- Needed: 600 a year, two in each tapping arm.
- Purpose: to lock a vertical swivel by hand, aiming at 30 N m, without marking the shaft.
- Shaft: ground steel, 29.8 mm where the part grips and 30.015 mm at the bearing journals above and below.
- Housing: a 43 mm bore round the shaft, with 81 mm free between the bearings. The part goes in from one end with the shaft already in place.
- Actuation: the plain tip of an M8 lever stud pushes toward the axis at mid-height, with about 9 kN at a firm pull. The tip is 18.5 mm from the axis when the lock closes.
- When released, the part must not turn with the shaft.

A flat pad would press the shaft only with the stud's own force. A 50° V wedges it: the two flanks together press with 1 / sin 25° = 2.4 times that force. Brass is softer than the steel shaft, so the pad takes the wear. It is milled on end from flat bar, because the profile is constant.

The V's root has a 14.8 mm radius and stands 0.14 mm off the shaft. Under a hard pull it lands and shares the load before the flanks are crushed. The 30 N m is an estimate to be tested.

The back has a 21 mm radius. Pushed against the bore it gives 0.5 mm of play, enough for the V to slide past the larger journal. The pad is 72 mm long in the 81 mm space. An 8.3 mm blind seat takes the stud's tip and stops the pad from turning.

The model, in OpenSCAD:

```openscad
// Lock pad.

$fn = 180;

waist_d = 29.8;
pad_r = 21;
pad_l = 72;
pad_v = 50;
pad_root_r = 14.8;
pad_mouth = 2;
pad_seat_d = 8.3;
pad_seat = 18.5;  // the stud's tip keeps it from turning

// The vee, open towards +y, with its root rounded.
module vee() {
    half = pad_v / 2;
    apex = waist_d / 2 / sin(half);
    root_y = -apex + pad_root_r / sin(half);
    steps = 52;
    polygon(concat(
        [[-apex * tan(half), 0]],
        [for (i = [0 : steps])
            let (a = 180 + half + i * (180 - pad_v) / steps)
            [pad_root_r * cos(a), root_y + pad_root_r * sin(a)]],
        [[apex * tan(half), 0]]
    ));
}

// Round the shaft's axis; the stud pushes from -y.
module pad_outline() {
    difference() {
        intersection() {
            circle(pad_r);
            translate([-2 * pad_r, -pad_mouth - 2 * pad_r])
                square([4 * pad_r, 2 * pad_r]);
        }
        vee();
    }
}

module lock_pad() {
    difference() {
        linear_extrude(pad_l, center = true)
            pad_outline();
        translate([0, -pad_seat, 0])
            rotate([90, 0, 0])
                cylinder(d = pad_seat_d, h = pad_r);
    }
}

lock_pad();
```
